A piston drives this piece down 4 mm to spread four rollers, which closes a gripper's jaws. Lengths run down from its face on the piston.
- Piston: 7.97 mm hub, 1.2 long, then an M4 stud 6 long. Joined with 1 N m, so this piece must be held against turning.
- Rollers: 7 mm at the waist, at 90°. Vented, their centres are at radius 8.0 and 10.0 down. At full stroke they must be at radius 10.2 and 5.4 down.
- Guide: a fixed 7.0 mm bore. Vented, its mouth is 15.9 down and its floor, which ends the stroke, 23.5 down.
- Return spring: 4.5 mm outside, 17 long fitted, lower end 27.5 down when vented.
- Load: 161 N in all, 90 N a roller, three million strokes in all, greased.
- 500 a year.

Between the two given positions a roller moves out 2.2 mm while the flank passes it by 4.6 mm. That sets a half angle of 25°. The flank runs from 15 mm diameter down to the nose and covers the contact at both ends of the stroke.

Four small contacts at 90 N, three million times over, need a hard surface. The piece is turned from 16MnCr5, case hardened with its thread plugged, then ground on flank and nose in one holding so both run true.

The 6.92 mm nose has 0.08 mm of play in the guide. At 19.5 mm long it is well engaged when vented and lands on the floor after exactly 4 mm. The spring sits in a 5 mm pocket, 9 mm deep in the nose, so it takes no extra height. Two flats 13 mm apart on the collar hold the cone while the piston is tightened.

The model, in build123d:

```python
"""Cone. Origin: the middle of the face that bears on the piston."""

from math import radians, sin, tan
from build123d import *

BODY_TOP = 103.2  # height above the fingertips of the gripper body's top face; PIVOT_DEPTH and ROOF_DEPTH run down from that face
PIVOT_R, PIVOT_DEPTH = 13, 38.5
ROOF_DEPTH = 9
LEAD = 0.3  # lead-in of bores and shaft ends
PISTON_H = 6
PILOT_D = 8
PILOT_L = 1.5
M4, M4_PITCH = 4, 0.7
CONE_D, CONE_ANGLE, CONE_L, CONE_THREAD_L = 15, 25, 19.5, 8.5
FLATS_AF, FLATS_H = 13, 2.5  # on the cone's collar, to hold it while the piston is tightened
GUIDE_D, GUIDE_PLAY = 7, 0.08
POCKET_D = 5
CONE_POCKET_L = 9
ROLLER_X = -5
ROLLER_Z = 13.5
ROLLER_D = 7
PIVOT_Z = BODY_TOP - PIVOT_DEPTH
CROWN_Z = BODY_TOP - ROOF_DEPTH
CONE_Z = CROWN_Z - PISTON_H
NOSE_D = GUIDE_D - GUIDE_PLAY
CONE_SLOPE = tan(radians(CONE_ANGLE))
APEX_DEPTH = CONE_Z - PIVOT_Z - ROLLER_Z + (PIVOT_R + ROLLER_X) / CONE_SLOPE - ROLLER_D / 2 / sin(radians(CONE_ANGLE))
CONE_FROM, CONE_TO = (APEX_DEPTH - d / 2 / CONE_SLOPE for d in (CONE_D, NOSE_D))
UP = (Align.CENTER, Align.CENTER, Align.MIN)


def half_section(*points):
    """The half section of a turned piece, from (diameter, z) points."""
    with BuildSketch(Plane.XZ) as sketch:
        Polygon(*[(d / 2, z) for d, z in points], align=None)
    return sketch.sketch


with BuildPart() as cone:
    revolve(half_section(
        (0, 0), (CONE_D, 0), (CONE_D, -CONE_FROM), (NOSE_D, -CONE_TO), (NOSE_D, LEAD - CONE_L), (NOSE_D - 2 * LEAD, -CONE_L), (0, -CONE_L)), Axis.Z)
    Hole((M4 - M4_PITCH) / 2)
    CounterBoreHole(M4 / 2, PILOT_D / 2, PILOT_L, CONE_THREAD_L)
    with Locations((0, 0, -CONE_L)):
        Cylinder(POCKET_D / 2, CONE_POCKET_L, align=UP, mode=Mode.SUBTRACT)
    with PolarLocations(FLATS_AF / 2, 2):
        Box(CONE_D, CONE_D, FLATS_H, align=(Align.MIN, Align.CENTER, Align.MAX), mode=Mode.SUBTRACT)

result = cone.part
```
